This plate carries the turning column and both drive motors of a dosing machine; one per machine, 25 a year. Positions are from the column axis, x right, y back.
- Stands on M5 posts at x ±145, y -124 and 119; four more posts continue above.
- Bearing housing, 60 across, passes up through it; its flange lies below, with six M4 on radius 35.
- NEMA 17 motor below at (0, -105), sliding ±2 in y to tension its belt.
- A second motor, 42.3 wide and from y 78 to 126 with its plug, hangs through. It stands on M4 studs at (±27, 105) and (±20, 135).
- M5 studs at (±50, ±46), an M4 stud at (-50, -10).
- Two sensor posts 63 out at 150° and 210°, each with M3 screws 4.5 either side of that line.
- Six 3.2 mm tubes pass down on radius 77.5, every 60° from x.
- Two pumps, 27 across, rise past it at (116, -94) and (116, 86), and an upright sheet at x -92 reaches back to y 100. Behind it, a fan's screws end at y 135, at x -82 and -42.
- Load through the housing: 200 N and 30 N m.

Everything that must stay in line with the column hangs on one plate, so it is stiff and flat: 6061, 8 mm thick. That also gives the M4 and M5 studs full threads without nuts. The outline is laser-cut. The housing's seat, 60.1 mm, and the motor's slots are milled, because they set the column's and the belt's position; the screw holes are drilled in a jig.

The shape follows the loads. Two arms 30 mm wide run out to the posts, joined by a body 108 mm wide that swells to a radius of 74 mm round the bearing. The space beside it stays open for tubes and hands. Two of the tubes pass outside the round; the other four get 12 mm holes.

The front motor's pilot and screws have slots of ±2 mm. The rear motor drops through a 45 x 54 mm opening, with 1.3 mm each side. A tab reaches back to y 144 for its last two studs.

The part in build123d (millimetres):

```python
"""Drive plate."""

import math
from build123d import *

CLEAR = {3: 3.4, 4: 4.5, 5: 5.5}
NEMA_HOLES = 31
NEMA_PILOT = 22
PILLARS = [(x, y) for x in (-145, 145) for y in (-124, 119)]
DECK_POSTS = [(x, y) for x in (-50, 50) for y in (-46, 46)]  # M5 studs
DRIVE_T = 8
DRIVE_HALF, DRIVE_ROUND_R, DRIVE_ARM_W, DRIVE_ARM_X, DRIVE_TAB_X, DRIVE_REAR_Y, DRAIN_HOLE_D = 54, 74, 30, 151, 32, 144, 12
HOUSING_D = 60
HOUSING_BOLT_R = 35
DRIVE_SEAT_D = HOUSING_D + 0.1
MOTOR_Y, TENSION = 105, 2  # belts of 360
POST_R = 58
POST_SIZE = (10, 16, 42)
POST_SCREW_Y = 4.5
POST_ANGLES = (210, 150)
MOTOR_PLATE_HOLES = [(-27, 0), (27, 0), (-20, 30), (20, 30)]
CLIP_POST = (-50, -10)
STATIONS = 6
CUP_CIRCLE_R = 77.5


def polar(radius, angle):
    return radius * math.cos(math.radians(angle)), radius * math.sin(math.radians(angle))


def circle_of(radius, count, start=0):
    return [polar(radius, start + 360 * k / count) for k in range(count)]


def square_of(side, at=(0, 0)):
    return [(at[0] + x * side / 2, at[1] + y * side / 2) for x, y in ((1, 1), (-1, 1), (-1, -1), (1, -1))]


CUPS = circle_of(CUP_CIRCLE_R, STATIONS)
POST_SCREWS = [tuple(Vector(POST_R + POST_SIZE[0] / 2, y).rotate(Axis.Z, a))[:2] for a in POST_ANGLES for y in (-POST_SCREW_Y, POST_SCREW_Y)]
CAROUSEL_RISERS = [(x, MOTOR_Y + y) for x, y in MOTOR_PLATE_HOLES]


def motor_slot(width=CLEAR[3]):
    """The column's motor slides along y to tension its belt."""
    with BuildSketch() as slot:
        SlotCenterToCenter(2 * TENSION, width, rotation=90)
    return slot.sketch


def drive_plate_outline():
    front_y, rear_y = sorted({y for x, y in PILLARS})
    with BuildSketch() as outline:
        with Locations((0, front_y)):
            Rectangle(2 * DRIVE_HALF, rear_y - front_y, align=(Align.CENTER, Align.MIN))
            Rectangle(2 * DRIVE_TAB_X, DRIVE_REAR_Y - front_y, align=(Align.CENTER, Align.MIN))
        with Locations((0, front_y), (0, rear_y)):
            Rectangle(2 * DRIVE_ARM_X, DRIVE_ARM_W)
        Circle(DRIVE_ROUND_R)
        fillet(outline.vertices().filter_by(lambda v: abs(v.Y) > 1), 4)
        with Locations(*(p for p in CUPS if abs(p[1]) > 1)):
            Circle(DRAIN_HOLE_D / 2, mode=Mode.SUBTRACT)
        with Locations((0, MOTOR_Y - 3)):
            RectangleRounded(45, 54, 4, mode=Mode.SUBTRACT)
        with Locations((0, -MOTOR_Y)):
            add(motor_slot(NEMA_PILOT + 0.4), mode=Mode.SUBTRACT)
    return outline.sketch


with BuildPart() as plate:
    extrude(drive_plate_outline(), amount=DRIVE_T)
    for centre in square_of(NEMA_HOLES, (0, -MOTOR_Y)):
        extrude(Pos(centre) * motor_slot(), amount=DRIVE_T, mode=Mode.SUBTRACT)
    for centres, d in (([(0, 0)], DRIVE_SEAT_D), (PILLARS, CLEAR[5]), (circle_of(HOUSING_BOLT_R, 6), CLEAR[4]), (POST_SCREWS, CLEAR[3]), (CAROUSEL_RISERS + [CLIP_POST], 4), (DECK_POSTS, 5)):
        with Locations(*centres):
            Hole(d / 2)

result = plate.part
```
